Three servo motors stand in a row behind a robot's forearm. One plate carries them and closes the forearm's rear opening. Positions are (along the row, across it) from the middle motor's axis, seen from behind.

- Forearm: rim 540 × 260 mm outside, opening 440 × 190. M8 threads at (±81, ±112) and (±240, ±90); 10 mm dowels at (250, 0) and (−250, 30).
- Motors at 0 and ±162.5: flange 130 square and 16 thick, spigot 110 × 4 mm, four M8 screws in 10 mm holes on a 145 mm circle at 45°. A 30 mm shaft end stands 8 mm out of the flange. Each weighs 12 kg.
- The outer two drive belts and must shift by 1 mm either way to tension them.
- On the forearm's side, a bearing 28 × 52 × 12 on the middle axis must float by 1.5 mm as the arm warms. A 15 mm shaft runs on through it to the motor.
- Behind, a guard has M8 threads at (±290, ±70); its feet begin at about ±248, right beside the outer forearm screws.
- 300 a year.

The plate must hold three motors square to their shafts, so it is milled from 6061-T6: 620 × 258 × 22 mm. The length reaches past the forearm's rim, where the guard's screws pass through from the front.

The middle axis sets the thickness. The motor's spigot takes a seat 4.5 deep from one face. The bearing takes a 52 mm pocket 13.5 deep from the other, which is its width plus the 1.5 of float. A 4 mm lip with a 44 mm hole stays between them.

The outer seats are bored right through at 112 mm, 2 over the spigots, so those motors can slide to tension their belts.

The motor screws have M8 threads right through the plate. An M8 × 30 screw grips 14 mm of aluminium. The eight screws into the forearm are sunk 11 mm, so their heads lie 3 below the face, out of the way of the guard's feet. Two reamed 10.1 mm holes fit the dowels.

The model, in CadQuery:

```python
"""Motor plate."""

import math
import cadquery as cq

CLEAR = {8: 9}
SINK = {8: 15}
LEAD = 0.5

# Wrist motor
SPIGOT, CIRCLE, SCREW = 110, 145, 8
MOTOR_SPIGOT = 4
BELT_CASE_WIDE = 260
MOTOR_PLATE, MOTOR_PLATE_HIGH, MOTOR_APART, GUARD_SCREWS = 22, 620, 162.5, (140, 580)
BEARING_OUTSIDE, BEARING_WIDTH = 52, 12
TUBE_FLOAT = 1.5
PLATE_SINK = 11


def polar(radius, angle, about=(0, 0)):
    return about[0] + radius * math.cos(math.radians(angle)), about[1] + radius * math.sin(math.radians(angle))


def corners_of(wide, high):
    return [(i * wide / 2, j * high / 2) for i, j in ((1, 1), (-1, 1), (-1, -1), (1, -1))]


MOTOR_HOLES = [polar(CIRCLE / 2, 45 + 90 * k, (x, 0)) for x in (-MOTOR_APART, 0, MOTOR_APART) for k in range(4)]
PLATE_SCREWS = corners_of(162, 224) + corners_of(480, 180)
PLATE_DOWELS = [(250, 0), (-250, 30)]
SPIGOT_DEEP, TUBE_BEARING_DEEP = MOTOR_SPIGOT + 0.5, BEARING_WIDTH + TUBE_FLOAT

plate = (
    cq.Workplane("XY")
    .box(MOTOR_PLATE_HIGH, BELT_CASE_WIDE - 2, MOTOR_PLATE, centered=(True, True, False))
    .edges("|Z")
    .fillet(26)
)

# Spigot seat of the middle motor
plate = (
    plate.faces(">Z").workplane(origin=(0, 0, 0))
    .circle(SPIGOT / 2)
    .cutBlind(-SPIGOT_DEEP)
    .faces(">Z").edges(cq.selectors.NearestToPointSelector((0, 0, MOTOR_PLATE)))
    .chamfer(LEAD)
)

# Tube bearing seat, from below
plate = (
    plate.faces("<Z").workplane(origin=(0, 0, 0))
    .circle(BEARING_OUTSIDE / 2)
    .cutBlind(-TUBE_BEARING_DEEP)
    .faces("<Z").edges(cq.selectors.NearestToPointSelector((0, 0, 0)))
    .chamfer(1)
)

# Through holes, from the top
result = (
    plate.faces(">Z").workplane(origin=(0, 0, 0), )
    .hole(44)
    .faces(">Z").workplane(origin=(0, 0, 0))
    .pushPoints([(-MOTOR_APART, 0), (MOTOR_APART, 0)])
    .cskHole(SPIGOT + 2, SPIGOT + 4, 90)
    .faces(">Z").workplane(origin=(0, 0, 0))
    .pushPoints(MOTOR_HOLES)
    .hole(SCREW)
    .faces(">Z").workplane(origin=(0, 0, 0))
    .pushPoints(PLATE_SCREWS)
    .cboreHole(CLEAR[8], SINK[8], PLATE_SINK)
    .faces(">Z").workplane(origin=(0, 0, 0))
    .pushPoints(corners_of(*GUARD_SCREWS[::-1]))
    .hole(CLEAR[8])
    .faces(">Z").workplane(origin=(0, 0, 0))
    .pushPoints(PLATE_DOWELS)
    .cskHole(10.1, 10.1 + 2 * LEAD, 90)
)
```
